Paint hoses pass through a robot's hollow wrist, where the line turns by 60° inside a pair of bevel gears. Something must keep hoses and gears apart, and the grease out of the hoses' way.

Distances run along the two axes from the point where they meet:
- The gears' bores are 76 mm wide and begin 22.5 mm out.
- Guide rings and sealing rings of filled PTFE sit in these bores and fit a 75 mm shaft. One gear has them at 30.5 and 36 mm, the other at 30.5, 36 and 52 mm.
- The next tubes begin at 41.5 and 57.5 mm.
- Hose bundle: 60 mm, pulled and twisted as the wrist moves.
- Both gears turn round this part, at up to about two turns a second.
- No room for screws.
- 800 a year.

A short, tight pipe bend does the job. Its two legs lie in the gears' bores, and since these point in different directions they hold it still without a fastener.

The legs are 75 mm outside for the rings, with a 70 mm bore that leaves the hoses 10 mm. They are straight from 22.5 mm on, where the gears begin. So the bend between them has a centre radius of 22.5 / tan 30° = 39 mm. That is about half the tube's diameter, far too tight to bend from tube, so I have it investment-cast round a soluble core.

One leg ends at 41 mm and the other at 56.5 mm, just short of the next tubes and beyond the last rings. Their ends are tapered over 2 mm, so that they enter the sealing rings without cutting them. Inside, the bore's edges at both ends are rounded to 0.5 mm, since the hoses are dragged across them and sharp edges would cut into them. The rings rub at up to π × 0.075 × 2 = 0.47 m/s, so the steel is hardenable stainless, hardened, with both legs ground.

The part in build123d (millimetres):

```python
"""Hose guide."""

import math
from functools import cache
from build123d import *

WRIST_TILT = 60
WRIST_LINK = 114
LEAD_IN = 0.8


def at_z(z):
    return Plane.XY.offset(z)


HOSE_BORE = 70
HOSE_ROUND = 0.5  # on the bore's edges, which the hoses are dragged across
LINER_D = 75
GUIDE_GAP, GUIDE_LEAD, GUIDE_LEG, BEVEL_TOE = 0.5, 2, 41, 22.5  # legs and toes are measured from where the axes meet
CENTRE = [(0, 0)]


def discs(d, spots=CENTRE, bore=0):
    with BuildSketch() as sketch:
        with Locations(*spots):
            Circle(d / 2)
            if bore:
                Circle(bore / 2, mode=Mode.SUBTRACT)
    return sketch.sketch


def boss(plane, shape, height, draft=0, mode=Mode.ADD):
    """An outline extruded from a plane; draft narrows it on the way."""
    extrude(plane * shape, abs(height), dir=plane.z_dir * math.copysign(1, height), taper=draft, mode=mode)


BACKWARD = Plane((0, 0, 0), (1, 0, 0), (0, 0, -1))
GUIDE_BEND_R = BEVEL_TOE / math.tan(math.radians(WRIST_TILT / 2))
GUIDE_LEGS = [(BACKWARD, GUIDE_LEG), (Plane(Rot(0, -WRIST_TILT, 0)), WRIST_LINK / 2 - GUIDE_GAP)]


def elbow_of(section, beyond=0):
    """A section carried round a hose guide's bend, and along both legs."""
    revolve(at_z(-BEVEL_TOE) * section, Axis((-GUIDE_BEND_R, 0, -BEVEL_TOE), (0, -1, 0)), WRIST_TILT)
    for plane, length in GUIDE_LEGS:
        boss(plane.offset(BEVEL_TOE), section, length + beyond - BEVEL_TOE)


@cache
def make_hose_guide():
    """A round bend that keeps the hoses off a pair of bevel gears, and the grease in. Its ground legs lie in the two gears' bores, which hold it still."""
    with BuildPart() as part:
        elbow_of(discs(LINER_D, bore=HOSE_BORE))
        for plane, length in GUIDE_LEGS:
            end = part.faces().filter_by(plane)[0]
            chamfer(end.outer_wire().edges(), LEAD_IN, GUIDE_LEAD, reference=end)
            end = part.faces().filter_by(plane)[0]
            fillet(end.inner_wires()[0].edges(), HOSE_ROUND)
    return part.part


result = make_hose_guide()
```
